- Covers the left side of a robot's base, over a drive wheel and two castors. Trolleys will hit it.
- Datum: axle, centre line, floor; x rearward. Outer face 273 mm from centre.
- Front edge against the corner covers: x = −329 at 27 mm high, −370 at 96 to 135, −354 at 160; −327 at 213, −306 at 254, −248 at 278. Rear edge, against a corner cover that goes on after this one and comes off before it: 318 at 27, 372 at 92 to 256, 275 at 278.
- A scanner looks out between 160 and 213 mm, from the front to x = −64.
- A light strip shows from x = 105 to the rear edge, 162 to 174 mm high.
- Floor plate, underside 28.5 mm: M4 threads at x = −210, −110, 110, 203, 258 mm out.
- Top plate, underside 278 mm: shoulder studs, Ø5.5 × 2 with Ø8.5 heads, at x = −190, 10, 210, 258 mm out.
- Wheel: Ø160, outer face 262 mm out. Castors sweep Ø118 about x = −262 and 255, 208 mm out.
- 100 a year.

A flat face with folded lips suits 1.5 mm DC01, laser cut and bent, and a dented one is cheap to replace. The scanner slot and the light's slot are open notches in the same cut.

The studs' heads are out of reach once the top plate is on, so nothing there may need a tool. Each slot in the upper lip opens inward 8 mm ahead of its final place. The cover goes on from the side, slides 8 mm forward, and hangs on the heads. Four M4 screws through the lower lip then stop it sliding back.

The 24 mm lower lip would foul the running gear. I cut it back to 265 mm from the centre line beside the wheel, whose face is at 262 mm, and round each castor to a 60 mm radius. The face itself stays whole beside the wheel. Nearest each castor only 5 mm of lip would be left, measured from the outer face, and a press brake needs about 7 mm on this sheet, so the bend would bulge. I cut the fold away there over 40 mm, to 1 mm past the bend. The lip starts again 8.4 mm deep on either side, and between them the face ends at 31 mm high instead of 27. At the slot's rear end a tab is folded 10 mm inward, so that a bend faces the opening there. The reliefs above and below the tab, the slot's long edges and the face's edge over the castors stay as cut, so I have them deburred.

CAD program (build123d, mm):

```python
"""Left side cover."""

from functools import cache
from build123d import *

CLEAR = {2: 2.4, 2.5: 2.9, 3: 3.4, 4: 4.5, 5: 5.5, 6: 6.6, 8: 9}
HALF_WIDTH = 273
FACET = 61
SHEET = 1.5
BEND_R = 1.5
LIP = 24
SKIRT_Z, SLOT, COVER_TOP = 27, (160, 213), 278
NOSE = [(-390, SKIRT_Z), (-431, 96), (-431, 135), (-415, SLOT[0])]  # (x, z) on the centre line
BROW = [(-388, SLOT[1]), (-367, 254), (-309, COVER_TOP - 0.2)]
TAIL = [(379, SKIRT_Z), (433, 92), (433, 256), (336, COVER_TOP)]
SLOT_END = -64
SLOT_TAB = (3, 10, 4.5)  # the side cover's tab at the slot's end: behind the end, deep, and its reliefs
COVER_SCREW = 15  # from a cover's face to its screws
SIDE_SCREWS, SIDE_STUDS = (-210, -110, 110, 203), (-190, 10, 210)
STUD_SLOT = 6
COVER_SLIDE = 8
SIDE_LIGHT = (105, 162, 174)  # from x; z from, to
CASTORS = [(x, side * 208) for x in (-262, 255) for side in (-1, 1)]  # as far out as they can swivel
CASTOR_WELL = 120
CASTOR_GAP = (40, 1)  # in the lower fold, nearest a castor: wide, and past the bend
WHEEL_WELL = (80, 120)


def outline(points, plane=Plane.XY):
    """A sketch through corners (x, y) or (x, y, radius)."""
    with BuildSketch(plane) as sketch:
        area = sum(a[0] * b[1] - b[0] * a[1] for a, b in zip(points, [*points[1:], points[0]]))
        Polygon(*[p[:2] for p in points][:: 1 if area > 0 else -1], align=None)
        for x, y, *r in points:
            if r and r[0]:
                fillet(sketch.vertices().sort_by_distance((x, y, 0))[0], r[0])
    return sketch.sketch


def half_section(points):
    """The sketch of a turned piece, through corners (diameter, z) or (diameter, z, chamfer)."""
    corners, plain = [], [Vector(p[0] / 2, p[1]) for p in points]
    for k, (p, here) in enumerate(zip(points, plain)):
        sides = (plain[k - 1], plain[(k + 1) % len(plain)])
        corners += [here + (side - here).normalized() * p[2] for side in sides] if len(p) > 2 else [here]
    return outline([(c.X, c.Y) for c in corners], Plane.XZ)


@cache
def turned(*points):
    with BuildPart() as part:
        revolve(half_section(points), Axis.Z)
    return part.part


def through(d, depth):
    return turned((0, 0), (d, 0), (d, -depth), (0, -depth))


def cut(tool, places):
    """A pattern of holes in the piece that is being built."""
    add([place * tool for place in places], mode=Mode.SUBTRACT)


def spots(points, z):
    return [Pos(x, y, z) for x, y in points]


def flange(plane, a, b, height, t, r):
    """A square fold on the edge a to b of a web that lies on the plane, left of that edge. It rises along the plane's z."""
    start, end = plane.from_local_coords(a), plane.from_local_coords(b)
    way = (end - start).normalized()
    with BuildPart() as part:
        with BuildSketch(Plane(start, way.cross(plane.z_dir), way * -1)):
            with BuildLine():
                RadiusArc((0, 0), (r + t, r + t), -(r + t))
                Polyline((r + t, r + t), (r + t, height), (r, height), (r, r + t))
                RadiusArc((r, r + t), (0, t), r)
                Line((0, t), (0, 0))
            make_face()
        extrude(amount=(end - start).length, dir=way)
    return part.part


def inward(profile):
    return 1 if profile[0][0] < 0 else -1


def side_spots(xs, sides=(1,)):
    return [(x, side * (HALF_WIDTH - COVER_SCREW)) for side in sides for x in xs]


@cache
def make_right_side_cover():
    plane, fold, (light_x, light_0, light_1) = Plane.XZ.offset(-HALF_WIDTH), SHEET + BEND_R, SIDE_LIGHT
    nose, brow, tail = ([(x + inward(p) * FACET, z) for x, z in p] for p in (NOSE, BROW, TAIL))
    low = [(nose[0][0] + 3, SKIRT_Z + fold), (tail[0][0] - 3, SKIRT_Z + fold)]
    high = [(tail[-1][0] - 5, COVER_TOP - fold), (brow[-1][0] + 2, COVER_TOP - fold)]
    light = [(tail[1][0], light_0), (light_x, light_0, 2), (light_x, light_1, 2), (tail[1][0], light_1)]
    y, tip, well, (behind, deep, relief) = HALF_WIDTH - fold, HALF_WIDTH - LIP, WHEEL_WELL[0], SLOT_TAB
    end = SLOT_END + behind + fold
    with BuildPart() as part:
        extrude(outline([*low, tail[1], *light, tail[2], *high, brow[1], brow[0], (end, SLOT[1]), (end, SLOT[0]), *nose[:0:-1]], plane), amount=SHEET, dir=(0, -1, 0))
        add([flange(plane, *edge, LIP, SHEET, BEND_R) for edge in (low, high)])
        add(flange(plane, (end, SLOT[1] - relief), (end, SLOT[0] + relief), deep, SHEET, BEND_R))
        # The lips' ends clear the corner covers, and the lower lip clears the wheel and the castors
        for (x, z), way in ((low[0], 1), (low[1], -1), (high[0], -1)):
            extrude(outline([(x, y - 1), (x, tip), (x + way * 18, tip)], Plane.XY.offset(z)), amount=fold, both=True, mode=Mode.SUBTRACT)
        extrude(outline([(-well, tip), (-well, y - 5, 3), (well, y - 5, 3), (well, tip)], Plane.XY.offset(SKIRT_Z)), amount=fold, both=True, mode=Mode.SUBTRACT)
        cut(through(CLEAR[4], SHEET), spots(side_spots(SIDE_SCREWS), SKIRT_Z + SHEET))
        cut(through(CASTOR_WELL, SHEET), spots(CASTORS[1::2], SKIRT_Z + SHEET))
        # Nearest the castors the lip would be too shallow to bend, so the fold is left out
        gap, past = CASTOR_GAP
        with Locations(*spots(CASTORS[1::2], SKIRT_Z)):
            Box(gap, CASTOR_WELL, 2 * (fold + past), align=(Align.CENTER, Align.MIN, Align.CENTER), mode=Mode.SUBTRACT)
        # It goes on from the side and slides forward onto its studs
        with BuildSketch(Plane.XY.offset(COVER_TOP)):
            for x, stud_y in side_spots(SIDE_STUDS):
                with Locations((x - COVER_SLIDE / 2, stud_y)):
                    SlotCenterToCenter(COVER_SLIDE, STUD_SLOT)
                with Locations((x - COVER_SLIDE, stud_y)):
                    Rectangle(STUD_SLOT, LIP, align=(Align.CENTER, Align.MAX))
        extrude(amount=-SHEET, mode=Mode.SUBTRACT)
    return part.part


part = make_right_side_cover()

with BuildPart() as other:
    add(mirror(part, Plane.XZ, mode=Mode.PRIVATE))

result = other.part
```
